On a wet-bench pump, each of the two air tubes is flared over the nose of a fitting. This part clamps the tube there and is tightened by hand, without a spanner.

- Fitting, measured outward from the step where its 21.5 mm body ends: M18 × 1.5 thread from 3 to 12 mm, then a 13 mm nose to 19 mm. The nose's last millimetre is chamfered to 11 mm.
- Tube: PFA, 12 × 10 mm, 15 mm outside where it covers the nose.
- The clamping force must go into the tube, so this part needs 1 mm of room to the step for tightening.
- The second union's axis is 36 mm away at the step and leans away by 20°. Fingers need at least 12 mm between the two nuts.
- Air pressure is 0.5 MPa.
- Surroundings are at 0 to 40 °C, with fumes of hydrofluoric and sulphuric acid, hydrogen peroxide and ammonia.
- 1200 are needed a year.

Hand tightening calls for a grip all round, and the fumes call for a plastic such as PFA. I mould it, because the cavity then forms all 36 grip ribs at once and an unscrewing core forms the thread. The ribs measure 24 mm across and stand about 0.3 mm above rounded valleys. That leaves nearly 13 mm between the two nuts.

The floor's position follows from the tube. The nose ends 19 mm from the step and the tube wall adds 1 mm, so the floor sits at 20 mm. With the rim 1 mm clear of the step, the bore is 19 mm deep.

A 12.4 mm hole passes the 12 mm tube but holds back its 15 mm flare. Air pushes on the flare with 0.5 × π × 13² / 4 = 66 N. Even round the 12.4 mm hole, the 3 mm floor sees only 0.6 MPa of shear from that.

The side wall is 2.5 to 3 mm, close to the floor's thickness, so the part cools evenly. The outside has 0.6° of draft, narrowing towards the tube.

CAD program (CadQuery, mm):

```python
"""Air nut. z = 0 is its open rim, 1 mm outward from the fitting's step; +z points outward, towards the tube."""

from math import atan2, cos, hypot, radians, sin, sqrt, tan
import cadquery as cq

PLAY_FREE_THREAD_D = 18  # M18
ROOM = 0.4
EDGE, CHAMFER = 0.5, 1
DRAFT = 0.6  # degrees
TAPER = 2 * tan(radians(DRAFT))  # loss of diameter over a millimetre of a moulding
NUT_D, NUT_L = 23, 22
TUBE = 12
NUT_END = 3
NUT_RIBS, NUT_RIB_D, NUT_GRIP_D = 36, 2.4, 24


def polar(radius, angle):
    """Point at a radius and an angle in radians."""
    return radius * cos(angle), radius * sin(angle)


def grip_outline():
    """Ring of round ribs, with the valleys between them rounded."""
    half = radians(180 / NUT_RIBS)
    rib_r = NUT_RIB_D / 2
    ring_r = NUT_GRIP_D / 2 - rib_r
    reach = rib_r + EDGE  # from the centre of a rib to that of a valley's rounding
    valley_r = ring_r * cos(half) + sqrt(reach**2 - (ring_r * sin(half)) ** 2)

    # where a rib runs into the rounding
    x, y = polar(valley_r, half)
    x, y = ring_r + (x - ring_r) * rib_r / reach, y * rib_r / reach
    touch_r, touch = hypot(x, y), atan2(y, x)

    outline = cq.Workplane("XY").moveTo(*polar(touch_r, -touch))
    for i in range(NUT_RIBS):
        a = 2 * half * i
        outline = (
            outline
            .threePointArc(polar(NUT_GRIP_D / 2, a), polar(touch_r, a + touch))
            .threePointArc(polar(valley_r - EDGE, a + half), polar(touch_r, a + 2 * half - touch))
        )
    return outline.close()


body = (
    cq.Workplane("XZ")
    .polyline([(0, 0), (NUT_D / 2, 0), ((NUT_D - TAPER * NUT_L) / 2, NUT_L), (0, NUT_L)])
    .close()
    .revolve(360, (0, 0, 0), (0, 1, 0))
    .faces(">Z").edges().fillet(CHAMFER)
)
grip = grip_outline().extrude(NUT_L - CHAMFER - EDGE, taper=DRAFT)
recess = (
    cq.Workplane("XY")
    .circle(PLAY_FREE_THREAD_D / 2)
    .extrude(NUT_L - NUT_END)
    .faces(">Z").edges().fillet(EDGE)
)
bore = cq.Workplane("XY").circle((TUBE + ROOM) / 2).extrude(NUT_L + 1)

result = body.union(grip).cut(recess).cut(bore)
```
